Panel builders write the circuit's name on a small tag at the front of our motor relay's terminal block. Design that tag; it is pressed on by thumb, without tools.

It sits on a flat shelf, 22 mm wide, with a slot 9.8 x 1.6 mm right through it. The shelf is 3.5 mm thick at the slot's rear edge and 2.9 at its front edge. Taking the slot's centre as datum:
- the relay's face stands 4.6 mm behind it;
- a 6 mm screwdriver for the terminals works on an axis 6.8 mm in front;
- the relay's lid swings past above, so stay under 3 mm over the shelf.

The tag carries no load beyond a brushing hand. Closed cabinet, -20 to 55 °C; nothing in it may feed a flame. We need 200,000 a year.

The writing face should be as large as the neighbours allow. Between the relay's face and the screwdriver there are 4.6 + 6.8 - 3 = 8.4 mm, so the plate is 7.8 mm deep with 0.3 mm free at each side. It is 18 mm wide and 1.2 mm thick, with its upper edges rounded.

Two legs go through the slot, 9.6 mm over their outsides. Their barbs start 3.6 mm below the plate, just past the shelf's thickest part, and catch 0.35 mm under it at each end of the slot.

Pressing the tag in bends each 0.8 mm leg by that 0.35 mm: 1.5 x 0.8 x 0.35 / 3.6² = 3.2% strain. Unfilled PA6 takes this once or twice; a glass-filled grade could break. The V0 grade meets the flame demand. White plastic takes a pen.

Two mould halves form the tag, with a slide for the barbs.

The model, in CadQuery:

```python
"""Marker tag. The origin is the middle of the plate's underside, 0.4 mm behind the slot's centre; +Y points to the relay."""

import cadquery as cq

SIDES = (1, -1)
TAG_LEG = 4.8

tag = (
    cq.Workplane("XY")
    .box(18, 7.8, 1.2, centered=(True, True, False))
    .edges("|Z")
    .fillet(0.5)
    .faces(">Z")
    .edges()
    .fillet(0.3)
)

for s in SIDES:  # snap legs
    leg = (
        cq.Workplane("XZ", origin=(0, -1.1, 0))
        .polyline([(s * (TAG_LEG + x), z) for x, z in (
            (-0.8, 0), (0, 0), (0, -3.6), (0.45, -3.6), (0.45, -3.8), (0, -4.5), (-0.8, -4.5))])
        .close()
        .extrude(-1.4)
    )
    tag = tag.union(leg)

result = tag
```
